This closes the belt tray on one side of a robot's forearm. Datum is the wrist axis on the tray's machined face; u runs back along the forearm, v up.

The tray's outline is R60 about (0, 0), R26 about (360, 2) and R63 about (322, 48), with a hollow R90 about (272, −90) below, all joined by tangents. M4 threads are at (−52, −10), (48, −43), (143, −21), (247, 3), (355, −16), (370, 76), (245, 92), (143, 76) and (34, 59). A gasket of 0.85 mm lies between.

A turning pulley hub, 28 mm across, stands 8 mm proud of the face at (0, 0), and a 14 mm motor shaft 4 mm at (314, 65). The forearm reaches into steel frames, so keep everything within 20 mm of the face and leave nothing to catch. Expect knocks, spatter and splashes (IP54). 300 a year.

A long, waisted lid that scrapes along steel frames should be thick, smooth and low. I cast it in sand from A356; a pattern is affordable at 300 a year, and a deep-drawing tool for this outline isn't.

The roof is 4 mm thick and its outside lies 15 mm above the tray's face, gasket included. Inside that leaves 11 mm, so the turning hub has 3 mm of air. The rim is 6 mm wide and faced for the gasket.

The outer edge has a 9 mm radius, and the sides lean about 2° for the sand. Each of the nine screws has a 13 mm boss and an 8 mm counterbore. The screws are M4 button heads (ISO 7380), 7.6 mm across and 2.2 mm high. They end 3.3 mm below the flat of the roof and stay below the surface all round. The 4 mm heads of cap screws would end 1.5 mm below the flat, but toward the rounded edge they would come about level with the surface, or up to 0.9 mm proud of it, which a frame can catch.

There is also an M6 tapped hole through the roof at (−28, 10). An M6 × 5 set screw with thread sealant shuts it, level with the roof; left open, it would let splashes in.

CAD program (build123d, mm):

```python
"""Far cover. The origin is on the wrist axis, 100 mm inside the tray's machined face: x is u, z is v, and y points out of the tray."""

import functools
import math
from typing import NamedTuple
from build123d import *

DRAFT = math.tan(math.radians(1.1))
STOCK = 3
GASKET = 0.85  # 1 mm NBR, as it is squeezed
PITCH = {3: 0.5, 4: 0.7, 5: 0.8, 6: 1, 8: 1.25, 10: 1.5}
TAP_DRILL = {3: 2.5, 4: 3.3, 5: 4.2, 6: 5, 8: 6.8, 10: 8.5}
CLEARANCE = {3: 3.4, 4: 4.5, 5: 5.5, 6: 6.6, 8: 9, 10: 11}
DRILL_POINT = 0.3  # of the diameter
X, Y, Z = Vector(1, 0, 0), Vector(0, 1, 0), Vector(0, 0, 1)
ALONG = {"x": X, "y": Y, "z": Z}


def point(axis, at, u, v):
    return Vector({"x": (at, u, v), "y": (u, at, v), "z": (u, v, at)}[axis])


def across(axis, at):
    """The sketch plane square to an axis; it has the two other coordinates, in the order x, y, z."""
    return Plane(point(axis, at, 0, 0), x_dir=Y if axis == "x" else X, z_dir=-Y if axis == "y" else ALONG[axis])


def polar(radius, angle, centre=(0, 0)):
    return centre[0] + radius * math.cos(math.radians(angle)), centre[1] + radius * math.sin(math.radians(angle))


def disc(d, centre=(0, 0)):
    return [(*centre, d / 2)]


def inset(shape, by):
    return [(u, v, r - by) for u, v, r in shape]


def tangents(shape):
    """The straight runs of a shape: start, end and heading of each."""
    runs = []
    for (u0, v0, r0), (u1, v1, r1) in zip(shape, (*shape[1:], shape[0])):
        heading = math.degrees(math.atan2(v1 - v0, u1 - u0) - math.asin((r1 - r0) / math.hypot(u1 - u0, v1 - v0)))
        runs.append((polar(r0, heading - 90, (u0, v0)), polar(r1, heading - 90, (u1, v1)), heading))
    return runs


def sketch(shape):
    if len(shape) == 1:
        return Face(Wire.make_circle(shape[0][2], Plane((*shape[0][:2], 0))))
    edges, runs = [], tangents(shape)
    for (u, v, r), (_, arrive, before), (leave, end, after) in zip(shape, (runs[-1], *runs), runs):
        if abs(r) > 1e-6:
            turn = (after - before) % 360 - 360 * (r < 0)
            edges.append(Edge.make_three_point_arc(arrive, polar(r, before + turn / 2 - 90, (u, v)), leave))
        edges.append(Edge.make_line(leave, end))
    return Face(Wire(edges))


def chamfered(profile):
    """A turned profile of (diameter, z, chamfer) as plain (radius, z) points."""
    points, out = [Vector(d / 2, z) for d, z, *_ in profile], []
    for k, (_, _, *size) in enumerate(profile):
        ways = [(points[n % len(points)] - points[k]).normalized() * size[0] for n in (k - 1, k + 1)] if size else [Vector()]
        out += [((points[k] + way).X, (points[k] + way).Y) for way in ways]
    return out


def pad(shape, axis, start, end, mode=Mode.ADD):
    extrude(across(axis, start) * sketch(shape), end - start, dir=ALONG[axis], mode=mode)


def drafted(shape, axis, start, end, parting=0, true_at=None, rounds=(0, 0), slope=DRAFT, mode=Mode.ADD):
    """A pad or pocket that narrows away from the parting (with a negative slope it widens), with its end edges rounded."""
    levels = [start, *([parting] if min(start, end) < parting < max(start, end) else []), end]
    true_at = min(levels, key=lambda h: abs(h - parting)) if true_at is None else true_at
    with BuildPart() as feature:
        loft([across(axis, h) * sketch(inset(shape, slope * (abs(h - parting) - abs(true_at - parting)))) for h in levels], ruled=True)
        for level, radius in zip((start, end), rounds):
            if radius:
                fillet(min(feature.faces().filter_by(GeomType.PLANE), key=lambda f: abs(f.center().dot(ALONG[axis]) - level)).edges(), radius)
    add(feature.part, mode=mode)


def spun(shape, at=(0, 0, 0), along=Z, mode=Mode.ADD):
    """A shape of (radius, height) revolved about an axis."""
    axis = Plane(at, z_dir=along)
    revolve(Plane(at, x_dir=axis.x_dir, z_dir=-axis.y_dir) * sketch(shape), Axis(at, along), mode=mode)


def turned(profile, at=(0, 0, 0), along=Z, mode=Mode.ADD):
    spun([(r, z, 0) for r, z in chamfered(profile)], at, along, mode)


class Holes(NamedTuple):
    """Like holes. Their spots lie on the face that a head bears on; sink is a counterbore (across, high) over that face."""

    spots: list
    into: Vector
    d: float
    depth: float
    kind: str = "through"  # or blind, blind reamed, tap, tap through, ream, ream through
    sink: tuple = ()
    onward: float = 0  # a port is drilled on so far past its thread

    def then(self, gap, d, depth, kind="tap"):
        """The holes that these lead into."""
        return Holes([p + self.into * gap for p in self.spots], self.into, d, depth, kind)

    def placed(self, location):
        return self._replace(spots=[(location * Pos(p)).position for p in self.spots], into=(location * Pos(self.into)).position - location.position)

    def drilled(self):
        """The drill's diameter, and how deep it goes at that diameter."""
        if self.kind.startswith("tap"):
            return TAP_DRILL[self.d], self.depth + (self.onward or 3 * PITCH[self.d] * (self.kind == "tap"))
        return (round(self.d - (0.2 if self.d < 13 else 0.5), 1), self.depth + (self.kind == "ream")) if self.kind.startswith("ream") else (self.d, self.depth)

    def threads(self):
        return [{"male": False, "d": self.d, "pitch": PITCH[self.d], "from": list(p), "to": list(p + self.into * self.depth)} for p in self.spots]

    def solids(self):
        drill, deep = self.drilled()
        top = [(0, -self.sink[1]), (self.sink[0], -self.sink[1]), (self.sink[0], 0), (self.d, 0)] if self.sink else [(0, -0.5), (self.d, -0.5)]
        step = [(self.d, self.depth), (drill, self.depth)] if self.kind in ("tap", "ream") else []
        end = [(self.d, self.depth + 0.5), (0, self.depth + 0.5)] if "through" in self.kind else [(drill, deep), (0, deep + DRILL_POINT * drill)]
        with BuildPart() as hole:
            turned(top + step + end)
        return [Plane(p, z_dir=self.into) * hole.part for p in self.spots]


def holes(axis, at, way, spots, d, depth, kind="through", sink=()):
    return Holes([point(axis, at, *p) for p in spots], ALONG[axis] * way, d, depth, kind, sink)


class Flat(NamedTuple):
    """A milled level, with all that stood over it inside the shape. It is open if a cutter may run out past the shape."""

    axis: str
    at: float
    way: int
    shape: list
    high: float
    open: bool = True

    @property
    def into(self):
        return ALONG[self.axis] * self.way

    def solids(self):
        with BuildPart() as room:
            pad(self.shape, self.axis, self.at, self.at - self.way * self.high)
        return [room.part]


def cut(*features):
    for feature in features:
        add(feature.solids(), mode=Mode.SUBTRACT)


class Cover(NamedTuple):
    """A cast pan with a rounded back and a boss at each screw; hub is a boss for a bearing."""

    shape: list
    axis: str
    face: float
    top: float
    edge: float
    bolts: Holes
    hub: tuple = ()

    @property
    def way(self):
        return 1 if self.top > self.face else -1

    @property
    def parting(self):
        return self.face - self.way * 2

    @property
    def bosses(self):
        return [[v for name, v in zip("xyz", spot) if name != self.axis] for spot in self.bolts.spots]

    def joint(self):
        return Flat(self.axis, self.face, self.way, inset(self.shape, -2), STOCK + 1)

    def skin(self):
        with BuildPart() as skin:
            drafted(self.shape, self.axis, self.parting, self.top, self.parting, self.face, (0, self.edge), 2 * DRAFT)
            if self.hub:
                drafted(disc(64, self.hub), self.axis, self.top - self.way, self.top + self.way * 4, self.parting)
        return skin.part

    def room(self):
        mouth = self.parting - self.way
        with BuildPart() as room:
            drafted(inset(self.shape, COVER_RIM), self.axis, mouth, self.top - self.way * COVER_WALL, mouth, self.face, (0, self.edge - 5), 2 * DRAFT)
            for spot in self.bosses:
                drafted(disc(13, spot), self.axis, mouth - self.way, self.top, mouth - self.way, self.face, slope=-2 * DRAFT, mode=Mode.SUBTRACT)
            if self.hub:
                drafted(disc(60, self.hub), self.axis, self.top - self.way * 8, self.top, self.top, mode=Mode.SUBTRACT)
        return room.part


def cast_cover(cover, *cuts):
    with BuildPart() as piece:
        add(cover.skin())
        add(cover.room(), mode=Mode.SUBTRACT)
        cut(cover.joint(), cover.bolts, *cuts)
    return piece.part


COVER_RIM, COVER_WALL = 6, 4
BEAM = [(0, 0, 60), (272, -90, -90), (360, 2, 26), (322, 48, 63)]
BEAM_FACE = 100
COVER_TOP = 115
COVER_SCREWS = [(-52, -10), (48, -43), (143, -21), (247, 3), (355, -16), (370, 76), (245, 92), (143, 76), (34, 59)]
# The counterbores are for M4 button heads (ISO 7380), 2.2 high; a cap head would stand proud at the rounded edge.
COVER_BOLTS = {side: holes("y", side * (COVER_TOP - 5.5), -side, COVER_SCREWS, CLEARANCE[4], COVER_TOP - 5.5 - BEAM_FACE, sink=(8, 7)) for side in (-1, 1)}
COVER_PLUG = {side: holes("y", side * COVER_TOP, -side, [(-28, 10)], 6, 4, "tap through") for side in (-1, 1)}
SIDE_COVERS = {side: Cover(BEAM, "y", side * (BEAM_FACE + GASKET), side * COVER_TOP, 9, COVER_BOLTS[side]) for side in (-1, 1)}


@functools.cache
def make_near_cover():
    return cast_cover(SIDE_COVERS[-1], COVER_PLUG[-1])


with BuildPart() as cover:
    mirror(make_near_cover(), Plane.XZ)

result = cover.part
```
